Body of a pneumatic parallel gripper, 1,500 a year. Datum: middle of the jaw face; y along jaw travel, z up.
- Two steel jaws slide 10 mm outward along y. Neck 13.92 wide below z = 7.54; wings 26 wide up to z = 19.96; a cam on top reaches 20.2.
- Wedge, 42 long, 13.5 wide in the middle and 10 at its ends, enters from the jaw side; top at z = 23.5, drops 11.9. Rod Ø11.94.
- Spring Ø34 round the rod, foot at z = 26.5.
- Cylinder part, bore 42, joins at z = 54.5: M4 at (±21, ±15.4), 6 mm sleeves at (19, -23) and (-16, 23), air at (14, 23.5).
- Adapter feet beyond y = ±29: M6 at (±19, ±33), or M5 from below; 5 mm dowels at (0, ±33).
- Cover plate 29 x 32 x 2, flush.
- G1/8 ports; 6.5 mm switches at (0, ±46).
- 570 N on each jaw, 100 mm below; 6.5 bar; dry; light, for a robot arm.

Steel jaws slide directly on this part and a robot carries it, so it needs a hard skin on a light body: 7075-T6, milled from a block on six sides and hard anodised.

The T-slot is 12.5 mm high with a 14 mm neck. That leaves the jaws 0.08 mm, of which the coat takes 0.03. A relief 0.6 mm deep lets the cams pass. Above the slot, a pocket takes the wedge.

The rod runs in a 12 mm bore over 20.6 mm, with its O-ring groove between two lands. The boss round this bore is 18 mm across, so the spring can stand outside it and share its height.

Air runs through cross feeds and 2.8 mm galleries drilled from the ends; each mouth has a step for a pressed ball. The M6 threads are 20 mm deep, and their holes go right through for M5 screws from below. Those head recesses leave only 1.25 mm to the slot.

The model, in CadQuery:

```python
"""Housing. Guide and cylinder block in one; origin in the middle of the jaw face."""

from math import atan2, cos, degrees, radians, sin, tan
import cadquery as cq


class Bore:
    """A drilled or reamed hole: diameter, depth of the full diameter, chamfer at the mouth."""

    def __init__(self, d, depth, lead=0.3):
        self.d, self.depth, self.lead = d, depth, lead


class Tapped:
    """A tapped hole: thread, pitch, thread depth, tap drill and its depth, chamfer beyond the thread."""

    def __init__(self, d, pitch, depth, core, core_depth, lead=0.2):
        self.d, self.pitch, self.depth = d, pitch, depth
        self.core, self.core_depth, self.lead = core, core_depth, lead


def corners(x, y):
    return [(-x, -y), (x, -y), (x, y), (-x, y)]


def pair(u, v):
    return [(-u, v), (u, v)]


EDGE = 0.4                      # chamfer on outside edges
DRILL_POINT = 140
WIDTH = 50
GUIDE_L, GUIDE_H = 102, 27
NOSE_L, STEP_Z = 100, 24.4      # a small step runs across each end
END_W = 37.4                    # what the corner chamfers leave of each end
FOOT_CHAMFER = 9.5
BLOCK_L, BLOCK_Z = 82, 54.5
SLOT_W, SLOT_Z = 26.5, 20
NECK_W, LIP_Z, LIP_CHAMFER, SLOT_LEAD = 14, 7.5, 0.8, 0.3
RELIEF_Z = 20.6                 # clears the switch cams
POCKET_L, POCKET_Z, POCKET_R = 44.5, 24, 4.5            # room for the wedge
CHAMBER_D, CHAMBER_Z = 38, 29                           # spring chamber
SPRING_SEAT_D, SPRING_SEAT_Z = 35, 26.5
BOSS_D, BOSS_Z = 18, 45                                 # guides the rod over 20 mm, on a land each side of the seal
ROD_BORE = 12                                           # H7
ROD_GLAND_D, ROD_GLAND_W, ROD_GLAND_Z = 15.3, 2.7, 36
JOINT_GLAND_D, JOINT_GLAND_W, FACE_GLAND_DEPTH = 46.2, 2.2, 1.15
MOUNT_X, MOUNT_Y = 19, 33                               # base pattern 66 x 38
MOUNT = Tapped(6, 1, 20, 5.1, BLOCK_Z)                  # for M6 from the base or M5 from the jaw side, depth
MOUNT_HEAD = Bore(9, 14, 0)                             # ISO 4762 M5 head
DOWEL = Bore(5, 7, 0.2)                                 # H7, for ISO 8734 dowels, depth
CROSS_Z, CROSS_D = 27, 6.6                              # M6 from the broad side
CROSS_HEAD = Bore(11, 14)                               # ISO 4762 M6 head
CROSS_SEAT = Bore(10, 3)                                # H7, for 10 mm centring sleeves
END_SOCKET_X, END_SOCKET_Z = 18.4, 47.7
END_SOCKET = Bore(7.5, 4, 0.4)                          # ends short of the fixing threads, which stay whole
END_THREAD_X, END_THREAD_Z = 8.2, 47.2
END_THREAD = Tapped(5, 0.8, 8, 4.2, 11)                 # front end only
BRACKET_X, BRACKET_Z = 7, 33                            # for the switch brackets
BRACKET = Tapped(3, 0.5, 6, 2.5, 8, 0.1)
SENSOR_Y, SENSOR_D = 46, 6.6                            # for 6.5 mm inductive switches
SENSOR_NOTCH_W, SENSOR_NOTCH_DEPTH = 8.2, 1
CORNER_Y, CORNER_Z = 45.8, 23.5
CORNER = Tapped(5, 0.8, 6, 4.2, 8.5, 0.3)
AIR_Z, AIR_D, GALLERY_X = 40.5, 2.8, 7
PORT_Y = 23.5
PORT = Tapped(9.728, 0.907, 8, 8.8, 10, 0.3)            # G1/8 to ISO 228
FEED_D = 4                                              # from each port to its galleries
RISER_X, RISER_GLAND_D = 14, 6.6                        # takes the air of the port at y = 23.5 across the joint
DIRECT = Tapped(5, 0.8, 7, 4.2, BLOCK_Z - AIR_Z)        # M5 ports for hose-free supply
BALL_SEAT = Bore(2.95, 2.4, 0.4)                        # a ball pressed down to the step shuts each gallery, depth
CAP_SCREW_X, CAP_SCREW_Y = 21, 15.4
CAP_THREAD = Tapped(4, 0.7, 9, 3.3, 11.5)
SLEEVE_X, SLEEVE_Y = 19, 23
SLEEVE_OFFSET = 3                                       # of the rear sleeve, so that the spring housing seats one way round only
SLEEVE_SEAT, SLEEVE_PILOT = Bore(6, 3), Bore(5.5, 3.5)  # reamed H7, with room for the reamer's lead
PLATE_W, PLATE_L, PLATE_T, PLATE_R, PLATE_GAP = 29, 32, 2, 3, 0.3
PLATE_SCREW_X = 10.5
PLATE_THREAD = Tapped(2.5, 0.45, LIP_Z - PLATE_T, 2.05, LIP_Z - PLATE_T, 0.1)
CORNER_ANGLE = degrees(atan2(WIDTH - END_W, GUIDE_L - BLOCK_L))
CORNER_X = WIDTH / 2 - (CORNER_Y - BLOCK_L / 2) * tan(radians(CORNER_ANGLE))
MOUNTS = corners(MOUNT_X, MOUNT_Y)
DOWELS = [(0, -MOUNT_Y), (0, MOUNT_Y)]
DIRECT_PORTS = pair(GALLERY_X, MOUNT_Y)
CAP_SCREWS = corners(CAP_SCREW_X, CAP_SCREW_Y)
SLEEVES = [(SLEEVE_X, -SLEEVE_Y), (SLEEVE_OFFSET - SLEEVE_X, SLEEVE_Y)]
PLATE_SCREWS = pair(PLATE_SCREW_X, 0)
RISER = (RISER_X, PORT_Y)
GALLERY_THROUGH = BLOCK_L / 2 - CHAMBER_D / 2 + AIR_D
GALLERIES = {(-1, -GALLERY_X): GALLERY_THROUGH, (-1, GALLERY_X): GALLERY_THROUGH,
             (1, -GALLERY_X): GALLERY_THROUGH, (1, GALLERY_X): BLOCK_L / 2 - PORT_Y}
FEEDS = {-PORT_Y: WIDTH / 2 + GALLERY_X, PORT_Y: WIDTH / 2 - GALLERY_X}
CORNER_HOLES = [((sx * CORNER_X, sy * CORNER_Y, CORNER_Z), (sx * cos(radians(CORNER_ANGLE)), sy * sin(radians(CORNER_ANGLE)), 0))
                for sx, sy in corners(1, 1)]
UP, DOWN, RIGHT, LEFT = (0, 0, 1), (0, 0, -1), (1, 0, 0), (-1, 0, 0)


def drilling(places, *steps, lead=0.0, pointed=True):
    """A stepped hole for each location: steps are (diameter, depth), with a chamfered mouth and the drill's point or a flat floor."""
    top = lead
    outline = [(0, 0), (steps[0][0] / 2 + lead, 0)] if lead else [(0, 0)]
    for d, depth in steps:
        outline += [(d / 2, -top), (d / 2, -depth)]
        top = depth
    outline.append((0, -top - pointed * steps[-1][0] / 2 / tan(radians(DRILL_POINT / 2))))
    hole = cq.Workplane("XZ").polyline(outline).close().revolve(360, (0, 0, 0), (0, 1, 0)).val()
    return cq.Workplane().newObject([hole.moved(place) for place in places])


def bore(places, hole, pointed=False):
    return drilling(places, (hole.d, hole.depth), lead=hole.lead, pointed=pointed)


def tapped(places, hole, pointed=True):
    steps = [(hole.d, hole.depth)] + [(hole.core, hole.core_depth)] * (hole.core_depth > hole.depth)
    return drilling(places, *steps, lead=hole.lead, pointed=pointed)


def sleeve_seat(places):
    return drilling(places, (SLEEVE_SEAT.d, SLEEVE_SEAT.depth), (SLEEVE_PILOT.d, SLEEVE_PILOT.depth),
                    lead=SLEEVE_SEAT.lead, pointed=False)


def on_face(outward, points):
    """Locations at points of a face, their z along its outward direction."""
    return [cq.Location(cq.Plane(origin=p, normal=outward)) for p in points]


def at_height(z, outward, points):
    return on_face(outward, [(x, y, z) for x, y in points])


def on_end(y, points):
    return on_face((0, 1 if y > 0 else -1, 0), [(x, y, z) for x, z in points])


def clipped(w, l, across, along):
    """The corners of a w x l rectangle, each cut off by across x along."""
    x, y = w / 2, l / 2
    return [(-x + across, -y), (x - across, -y), (x, -y + along), (x, y - along),
            (x - across, y), (-x + across, y), (-x, y - along), (-x, -y + along)]


def mirrored(half):
    """A symmetric outline from its right half."""
    return half + [(-u, v) for u, v in reversed(half)]


def slot_outline(mouth_z):
    """The T-slot from the end, (x, z)."""
    return mirrored([(NECK_W / 2, mouth_z), (NECK_W / 2, LIP_Z - LIP_CHAMFER), (NECK_W / 2 + LIP_CHAMFER, LIP_Z), (SLOT_W / 2, LIP_Z),
                     (SLOT_W / 2, SLOT_Z), (NECK_W / 2, SLOT_Z), (NECK_W / 2, RELIEF_Z)])


def rounded_pocket(z, w, l, depth, r):
    """A pocket with rounded corners, upwards from z."""
    return (cq.Workplane(origin=(0, 0, z))
            .box(w, l, depth, centered=(True, True, False))
            .edges("|Z").fillet(r))


# guide block with corner chamfers, stepped ends and long chamfers beside the jaw face
side = (cq.Workplane("YZ")
        .polyline(mirrored([(GUIDE_L / 2, 0), (GUIDE_L / 2, STEP_Z - EDGE), (GUIDE_L / 2 - EDGE, STEP_Z), (NOSE_L / 2, STEP_Z),
                            (NOSE_L / 2, GUIDE_H - EDGE), (NOSE_L / 2 - EDGE, GUIDE_H)]))
        .close().extrude(WIDTH, both=True))
front = (cq.Workplane("XZ")
         .polyline(mirrored([(WIDTH / 2 - FOOT_CHAMFER, 0), (WIDTH / 2, FOOT_CHAMFER), (WIDTH / 2, GUIDE_H)]))
         .close().extrude(GUIDE_L, both=True))
guide = (cq.Workplane()
         .polyline(clipped(WIDTH, GUIDE_L, (WIDTH - END_W) / 2, (GUIDE_L - BLOCK_L) / 2))
         .close().extrude(GUIDE_H)
         .intersect(side)
         .intersect(front))

# cylinder block
block = (cq.Workplane(origin=(0, 0, GUIDE_H))
         .polyline(clipped(WIDTH, BLOCK_L, EDGE, EDGE))
         .close().extrude(BLOCK_Z - GUIDE_H)
         .faces(">Z").edges().chamfer(EDGE))
housing = guide.union(block)

# T-slot, wedge pocket and the recess for the cover plate
housing = (housing
           .cut(cq.Workplane("XZ").polyline(slot_outline(0)).close().extrude(GUIDE_L, both=True))
           .edges().filter(lambda e: abs(e.Center().y) > NOSE_L / 2 and abs(e.Center().x) < SLOT_W / 2 + EDGE
                           and EDGE < e.Center().z < RELIEF_Z + EDGE)
           .chamfer(SLOT_LEAD)
           .cut(rounded_pocket(SLOT_Z, NECK_W, POCKET_L, POCKET_Z - SLOT_Z, POCKET_R))
           .cut(rounded_pocket(0, PLATE_W + 2 * PLATE_GAP, PLATE_L + 2 * PLATE_GAP, PLATE_T, PLATE_R + PLATE_GAP))
           .cut(tapped(at_height(PLATE_T, DOWN, PLATE_SCREWS), PLATE_THREAD, pointed=False)))

# spring chamber round the rod's boss, rod bore with its gland, gland of the joint
chamber = (cq.Workplane("XZ")
           .polyline([(0, POCKET_Z), (ROD_BORE / 2 + EDGE, POCKET_Z), (ROD_BORE / 2, POCKET_Z + EDGE), (ROD_BORE / 2, BOSS_Z),
                      (BOSS_D / 2, BOSS_Z), (BOSS_D / 2, SPRING_SEAT_Z), (SPRING_SEAT_D / 2, SPRING_SEAT_Z), (SPRING_SEAT_D / 2, CHAMBER_Z),
                      (CHAMBER_D / 2, CHAMBER_Z), (CHAMBER_D / 2, BLOCK_Z - EDGE), (CHAMBER_D / 2 + EDGE, BLOCK_Z), (0, BLOCK_Z)])
           .close().revolve(360, (0, 0, 0), (0, 1, 0)))
rod_gland = (cq.Workplane(origin=(0, 0, ROD_GLAND_Z))
             .circle(ROD_GLAND_D / 2).extrude(ROD_GLAND_W / 2, both=True))
joint_gland = (cq.Workplane(origin=(0, 0, BLOCK_Z))
               .circle(JOINT_GLAND_D / 2).circle(JOINT_GLAND_D / 2 - JOINT_GLAND_W).extrude(-FACE_GLAND_DEPTH))
housing = housing.cut(chamber).cut(rod_gland).cut(joint_gland)

# holes in the top face
housing = (housing
           .cut(tapped(at_height(BLOCK_Z, UP, MOUNTS), MOUNT))
           .cut(bore(at_height(0, DOWN, MOUNTS), MOUNT_HEAD))
           .cut(bore(at_height(BLOCK_Z, UP, DOWELS), DOWEL, pointed=True))
           .cut(tapped(at_height(BLOCK_Z, UP, CAP_SCREWS), CAP_THREAD))
           .cut(sleeve_seat(at_height(BLOCK_Z, UP, SLEEVES)))
           .cut(tapped(at_height(BLOCK_Z, UP, DIRECT_PORTS), DIRECT))
           .cut(drilling(at_height(BLOCK_Z, UP, [RISER]), (RISER_GLAND_D, FACE_GLAND_DEPTH), (AIR_D, BLOCK_Z - AIR_Z))))

# each end: switch seat, sockets, bracket threads
for end in (-1, 1):
    notch = (cq.Workplane(origin=(0, end * GUIDE_L / 2, GUIDE_H))
             .slot2D(GUIDE_L - 2 * SENSOR_Y + SENSOR_NOTCH_W, SENSOR_NOTCH_W, 90)
             .extrude(-SENSOR_NOTCH_DEPTH))
    housing = (housing
               .cut(notch)
               .cut(drilling(at_height(GUIDE_H, UP, [(0, end * SENSOR_Y)]), (SENSOR_D, GUIDE_H - SLOT_Z), pointed=False))
               .cut(bore(on_end(end * BLOCK_L / 2, pair(END_SOCKET_X, END_SOCKET_Z)), END_SOCKET))
               .cut(tapped(on_end(end * BLOCK_L / 2, pair(BRACKET_X, BRACKET_Z)), BRACKET)))
housing = housing.cut(tapped(on_end(-BLOCK_L / 2, pair(END_THREAD_X, END_THREAD_Z)), END_THREAD))
for point, outward in CORNER_HOLES:
    housing = housing.cut(tapped(on_face(outward, [point]), CORNER))

# air ports, feeds and galleries
for y, depth in FEEDS.items():
    port = on_face(RIGHT, [(WIDTH / 2, y, AIR_Z)])
    housing = housing.cut(tapped(port, PORT, pointed=False)).cut(drilling(port, (FEED_D, depth)))
for (end, x), depth in GALLERIES.items():
    housing = housing.cut(drilling(on_end(end * BLOCK_L / 2, [(x, AIR_Z)]),
                                   (BALL_SEAT.d, BALL_SEAT.depth), (AIR_D, depth), lead=BALL_SEAT.lead))

# cross holes
housing = (housing
           .cut(drilling(on_face(RIGHT, [(WIDTH / 2, y, CROSS_Z) for _, y in DOWELS]),
                         (CROSS_HEAD.d, CROSS_HEAD.depth), (CROSS_D, WIDTH), lead=CROSS_HEAD.lead))
           .cut(bore(on_face(LEFT, [(-WIDTH / 2, y, CROSS_Z) for _, y in DOWELS]), CROSS_SEAT)))

result = housing
```
